A tester's start switch has a thin stem that ends just above the case's face. We need the button that the finger touches. Datum: the end of the stem, heights positive outwards.

- Stem: 3.5 mm diameter, round, with more than 10 mm of free length. It moves 0.25 mm inwards at 2.5 N and springs back by itself.
- Case face: from -2.6 to -0.4 mm, with a 6.6 mm hole on the stem's axis.
- Label on the face: its surface is at +0.1 mm, its hole 7 mm.

The button must never rub enough to stick, because high voltage is on while it is down. It must not come out of the case if someone picks at it. Expect pushes of 30 N. It is fitted by hand before the face goes on. Quantity: 10,000 a year, for dry indoor use.

A button that sticks is the danger here, so the 6 mm body has 0.3 mm of clearance all round in the face hole, and its sides taper by 0.6 degrees.

It is moulded in red ABS and slips 5 mm over the stem. Its 3.6 mm bore has 0.05 mm of play all round, which still leaves at least 0.25 mm free in the face hole. An 8 mm flange at the foot stays behind the 6.6 mm hole, so the button can't be picked out. The flange is 1 mm thick and lies 1.4 mm below the face, so it touches nothing in normal use.

A press fit is too tight to fit by hand. A bore only 0.03 mm under the stem's size gives about 6.5 MPa over 55 mm² of stem, so at a friction of 0.2 to 0.3 it takes 70 to 110 N. All of that goes through the switch, where we expect 30 N, and a crushed switch could stay on. With the slip fit, the flange alone keeps the button in: it can slide out 1.4 mm when the tester is turned over, with 3.6 mm of the stem still in the bore. Nothing holds it until the face is on, so it is fitted just before the face, with the stem pointing up.

The top is 2 mm thick over the stem. It stands 1.9 mm above the label and still 1.65 mm when pressed, so a fingertip can follow it down. A 30 N push on the 9.6 mm² stem end gives about 3 MPa. The upper edge is rounded to 0.5 mm.

The model, in CadQuery:

```python
"""Start cap. Z points outwards from the foot of the flange; the end of the stem, the brief's datum, is at Z = 5."""

import cadquery as cq

RIB_DRAFT = 0.6
CAP_PLAY = 0.1  # a slip fit on the stem, so that fitting doesn't load the switch
CAP_D = 6
CAP_H, CAP_BORE_H, CAP_FLANGE_D, CAP_FLANGE_H = 7, 5, 8, 1  # the flange is captive behind the face
STEM_D = 3.5

flange = cq.Workplane("XY").circle(CAP_FLANGE_D / 2).extrude(CAP_FLANGE_H)
bore = cq.Workplane("XY").circle((STEM_D + CAP_PLAY) / 2).extrude(CAP_BORE_H)

cap = (
    cq.Workplane("XY")
    .circle(CAP_D / 2)
    .extrude(CAP_H, taper=RIB_DRAFT)
    .faces(">Z")
    .edges()
    .fillet(0.5)
    .union(flange)
    .cut(bore)
)

result = cap
```
